This piece tops the welded frame of a small travelling carriage and carries its gear case; ten are needed a year. With the axis of the 66 mm column below as datum, the case's foot takes four M8 screws at x = ±51, y = −21 and +26, and two 6 mm dowels at x = ±51, y = 2.5; the foot reaches 14 mm beyond the screws, a 5 mm shelf is welded beneath on the left, a loose plate lies beyond x = −72, and the ship's flange stands at y = 46. The drive wheel lifts the case with up to 1.5 kN at y = 52, and the frame works outdoors.

The lift tips the case about its front edge at y = −35. The two rear screws then hold 1.5 × 87 / 61 = 2.1 kN, about 1.1 kN each.

The screws thread straight into the plate, which saves four nuts underneath. At 8 mm thick it gives M8 a full diameter of thread. The rear screws pull 24 mm outside the column: 1.1 kN × 24 mm over a 50 mm width is about 50 MPa, easy for mild steel.

The outline is laser-cut, 136 × 81 mm with 17 mm corners. That leaves 3 mm round the foot, 3 mm to the flange and 4 mm to the plate on the left. The dowel holes are 0.02 mm under size, so the dowels stay put when the case is lifted off. Threads and dowel holes are cut after the frame is welded, so that distortion does not move them.

The part in CadQuery (millimetres):

```python
"""Upper plate. Here the column's axis stands at x = 0, y = 7, so each y is 7 mm more than in the brief."""

import cadquery as cq

UNDERSIZE = 0.02  # of the reamer for a dowel that must stay put
UPPER_T, UPPER_MARGIN = 8, 3
FOOT_X = 51
FOOT_FRONT = -14
FOOT_BACK = 33
FOOT_R = 14
FOOT_SCREWS = [(side * FOOT_X, y) for side in (1, -1) for y in (FOOT_FRONT, FOOT_BACK)]
DOWEL_D = 6
FOOT_DOWELS = [(side * FOOT_X, (FOOT_FRONT + FOOT_BACK) / 2) for side in (1, -1)]


def slab(x0, x1, y0, y1, height, radius=0):
    body = (
        cq.Workplane("XY")
        .center((x0 + x1) / 2, (y0 + y1) / 2)
        .rect(x1 - x0, y1 - y0)
        .extrude(height)
    )
    return body.edges("|Z").fillet(radius) if radius else body


def foot_plate(margin, height):
    reach = FOOT_R + margin
    return slab(-FOOT_X - reach, FOOT_X + reach, FOOT_FRONT - reach, FOOT_BACK + reach, height, reach)


screw_holes = cq.Workplane("XY").pushPoints(FOOT_SCREWS).circle(8 / 2).extrude(UPPER_T)
dowel_holes = cq.Workplane("XY").pushPoints(FOOT_DOWELS).circle((DOWEL_D - UNDERSIZE) / 2).extrude(UPPER_T)

result = foot_plate(UPPER_MARGIN, UPPER_T).cut(screw_holes).cut(dowel_holes)
```
